Background: a motor controller's box sits on a drone's round arm. This part is the box's floor and its seat on the arm. Datum: the arm's axis, z up, x from the box's middle.

- Arm: 55 mm tube with a 28.2 mm hole in its top at x 2.5. Five leads rise through it in a rubber plug made for a 24 mm bore.
- Box above: 140 × 60 mm, corners 7, walls 3, open edge at z 34. Its ears have M4 bolts at x −30 and 35, y ±37, which pull against a strap round the arm.
- Foam, 2 mm thick, lies under the box's edge and must end at 1.4 mm.
- Live screw heads reach down to z 34.4 at x −60.5, y ±5.5; a live board's end lies above them at x −66, z 36.6.
- The box weighs under 1 kg; landings reach 2 g. Spray and washing.
- 800 a year.

One milled piece of 6061-T6 seals the box and seats it on a round tube. The plate runs from z 29 to 32.6 and follows the box's outline and ears. Four bosses, 1.4 mm high, surround the bolts. They stop the box at z 34, so the foam is squeezed by 30% however hard the bolts are pulled.

Underneath, two saddles 12 mm long are cut to the tube's radius, right at the bolts. Between them a 28 mm collar enters the tube's hole, which keeps the box from turning or sliding. Its 24 mm bore takes the rubber plug.

A rim 3.4 mm high locates the box's walls from inside. It stops at x −56, because carried on round the end it would stand within 1 mm of the live screw heads. The floor inside is sunk to z 31.5, which leaves 2.9 mm below those heads. Anodising protects it from the spray.

CAD program (build123d, mm):

```python
"""Controller tray."""

import math
from dataclasses import dataclass, replace
from functools import cache
from build123d import *

ARM_D = 55
ESC_L = 140
ESC_W = 60
ESC_R = 7
ESC_WALL = 3
ESC_ROOM_R = 5.5
ESC_EAR_X = (-30, 35)
ESC_EAR_Y = 37
ESC_EAR_R = 6.5
TRAY_Z, TRAY_TOP, TRAY_FLOOR, TRAY_RIM, SADDLE_Z, SADDLE_L, SADDLE_W = 29, 32.6, 31.5, 36, 24, 12, 27
GASKET_GAP = 1.4
GASKET_STOP = 10
ESC_Z = TRAY_TOP + GASKET_GAP
RIM_END = -56
COLLAR_X = 2.5
COLLAR_D = 28
COLLAR_BORE = 24
COLLAR_Z = 21
LEAD_IN = 0.5
COARSE = {3: 0.5, 4: 0.7, 5: 0.8, 6: 1, 8: 1.25, 10: 1.5}
CLEAR = {3: 3.4, 4: 4.5, 5: 5.5, 6: 6.6, 8: 9}
Z = Vector(0, 0, 1)
BOTH = (1, -1)
UP = (Align.CENTER, Align.CENTER, Align.MIN)


@dataclass
class Holes:
    """Holes of one size and direction. at: their mouths; kind: drilled, flat (bottomed), reamed or tapped."""
    name: str
    at: list
    along: Vector
    d: float
    depth: float
    kind: str = "drilled"
    blind: bool = False
    fine: float = 0
    lead: float = 0

    @property
    def pitch(self):
        return self.fine or COARSE[self.d]

    @property
    def drill_depth(self):
        return self.depth + (3 * self.pitch if self.kind == "tapped" and self.blind else 0)

    def mapped(self, move):
        """The same holes, turned or mirrored about the origin."""
        return replace(self, at=[move(Vector(p)) for p in self.at], along=move(self.along))

    def seats(self, above=0):
        return [seat(Vector(p) - self.along * above, -self.along) for p in self.at]


def seat(at, up):
    return Location(Plane(at, z_dir=up))


def drill(*groups):
    """Cuts the holes in the piece that is being built."""
    for h in groups:
        tool = Solid.make_cylinder(h.d / 2, h.depth)
        if h.drill_depth > h.depth:
            tool = tool.fuse(Solid.make_cylinder((h.d - h.pitch) / 2, h.drill_depth))
        if h.lead:
            tool = tool.fuse(Solid.make_cone(h.d / 2 + h.lead, h.d / 2, h.lead))
        with Locations(*[seat(p, h.along) for p in h.at]):
            add(tool, mode=Mode.SUBTRACT)


def span(x0, x1, y0, y1, radius=0, mode=Mode.ADD):
    """A rectangle between two pairs of limits, in the sketch that is being built."""
    with Locations(((x0 + x1) / 2, (y0 + y1) / 2)):
        RectangleRounded(abs(x1 - x0), abs(y1 - y0), radius, mode=mode) if radius else Rectangle(abs(x1 - x0), abs(y1 - y0), mode=mode)


def corners(sketch, *points):
    """The sketch's vertices nearest to the points."""
    return [min(sketch.vertices(), key=lambda v: math.dist((v.X, v.Y), p)) for p in points]


ESC_EARS = [(x, s * ESC_EAR_Y) for x in ESC_EAR_X for s in BOTH]
ear_holes = lambda z, depth: Holes("clamp screws", [(x, y, z) for x, y in ESC_EARS], -Z, CLEAR[4], depth)


def esc_room(inset=0):
    with BuildSketch() as room:
        RectangleRounded(ESC_L - 2 * (ESC_WALL + inset), ESC_W - 2 * (ESC_WALL + inset), ESC_ROOM_R - inset / 4)
    return room.sketch


@cache
def esc_outline():
    with BuildSketch() as plan:
        RectangleRounded(ESC_L, ESC_W, ESC_R)
        with Locations(*[(x, 0) for x in ESC_EAR_X]):
            SlotCenterToCenter(2 * ESC_EAR_Y, 2 * ESC_EAR_R, rotation=90)
        fillet(corners(plan, *[(x + a * ESC_EAR_R, b * ESC_W / 2) for x in ESC_EAR_X for a in BOTH for b in BOTH]), 6.5)
    return plan.sketch


TRAY_WAY = Holes("cable seal", [(COLLAR_X, 0, TRAY_FLOOR)], -Z, COLLAR_BORE, TRAY_FLOOR - COLLAR_Z, "flat", lead=LEAD_IN)

with BuildPart() as tray:
    extrude(Plane.XY.offset(TRAY_Z) * esc_outline(), amount=TRAY_TOP - TRAY_Z)
    with BuildSketch(Plane.XY.offset(TRAY_TOP)):  # locates the housing
        add(esc_room(0.15))
        span(-ESC_L, RIM_END, -ESC_W, ESC_W, mode=Mode.SUBTRACT)
    extrude(amount=TRAY_RIM - TRAY_TOP)
    extrude(Plane.XY.offset(TRAY_FLOOR) * esc_room(1.8), amount=TRAY_RIM, mode=Mode.SUBTRACT)
    with Locations(*[(x, y, TRAY_TOP) for x, y in ESC_EARS]):
        Cylinder(GASKET_STOP / 2, GASKET_GAP, align=UP)
    with BuildSketch(Plane.XY.offset(SADDLE_Z)):  # two saddles on the tube
        with Locations(*[(x, 0) for x in ESC_EAR_X]):
            Rectangle(SADDLE_L, SADDLE_W)
    extrude(amount=TRAY_Z - SADDLE_Z)
    with BuildSketch(Plane.YZ):
        Circle(ARM_D / 2)
    extrude(amount=ESC_L / 2, both=True, mode=Mode.SUBTRACT)
    with Locations((COLLAR_X, 0, COLLAR_Z)):  # enters the tube, and keeps the controller from turning
        Cylinder(COLLAR_D / 2, TRAY_Z - COLLAR_Z, align=UP)
    chamfer(tray.edges().group_by(Axis.Z)[0], LEAD_IN)
    drill(ear_holes(ESC_Z, ESC_Z - TRAY_Z), TRAY_WAY)

result = tray.part
```
